This shaft passes the drive from a reduction belt to the main belt of a wafer robot's slide. Distances run outward from the face of a wall that the shaft must not touch. The main belt's middle lies at 8.5 mm and the reduction belt's at 45 mm. Between them sit two flanged ball bearings, 8 × 16 × 5 mm, with their outer faces at 21.5 and 34.5 mm and 3 mm free between them. Their flanges lie against the two faces of the bearing block, and the pulleys' hubs press on their inner rings from both sides. Both pulleys have 8 mm bores and are held by M3 set screws, at 18 and 37.75 mm. The main belt pulls sideways with 100 N and takes up to 0.7 N m, at about 210 rpm. Beyond the outer pulley the room ends at 50.5 mm. The air is clean-room air and no rust is allowed; 600 a year.

The bearings and pulleys fix the diameter at 8 mm, so the question is whether that is strong enough. The main belt's 100 N acts 15.5 mm from the middle of the nearer bearing, which makes 1.55 N m and a bending stress of 32 × 1550/(π × 8³) = 31 MPa. Stainless steel 303 bears that easily, turns well and needs no coating.

The shaft is a plain bar, 48 mm long, that starts 1.5 mm from the wall. The pulley hubs hold the bearings' inner rings between them, and the flanges hold the outer rings, so no shoulder or ring groove is needed to hold it endways. Nothing fills the 3 mm between the inner rings, so the hubs are only pushed up until the play is gone before their set screws are tightened: a hard squeeze would load the balls.

Each set screw gets a flat 0.5 mm deep, which keeps its burr out of the pulley's bore. Both flats lie on the same side, for one milling set-up. They stop 0.5 mm short of the bearings, so the inner rings sit on full round. Chamfers of 0.5 mm at the ends help the parts on.

CAD program (OpenSCAD, mm):

```openscad
// Drive shaft. z = 0 is the middle of the main belt, 8.5 from the wall's face, and z runs outward.
//
// The places below count from the middle of the wall, 7.5 behind that face.

$fn = 96;
eps = 0.01;

MAIN_BELT_Y = 16;
BEARING_BLOCK_Y = 35.5;
BEARING_SPAN = 13;
SHAFT_D = 8;
SHAFT_FLAT = 0.5;
SHAFT_IN = 9;
SHAFT_OUT = 57;

r = SHAFT_D / 2;
inner = SHAFT_IN - MAIN_BELT_Y;
outer = SHAFT_OUT - MAIN_BELT_Y;

// Revolves a half section (radius, z) about z.
module turned(profile) {
    rotate_extrude() polygon(profile);
}

module shaft_flat(from, to) {
    translate([r - SHAFT_FLAT, -SHAFT_D, from])
        cube([SHAFT_D, 2 * SHAFT_D, to - from]);
}

difference() {
    turned([
        [0, inner], [r - 0.5, inner], [r, inner + 0.5],
        [r, outer - 0.5], [r - 0.5, outer], [0, outer]
    ]);
    shaft_flat(inner - eps, BEARING_BLOCK_Y - BEARING_SPAN / 2 - 0.5 - MAIN_BELT_Y);
    shaft_flat(BEARING_BLOCK_Y + BEARING_SPAN / 2 + 0.5 - MAIN_BELT_Y, outer + eps);
}
```
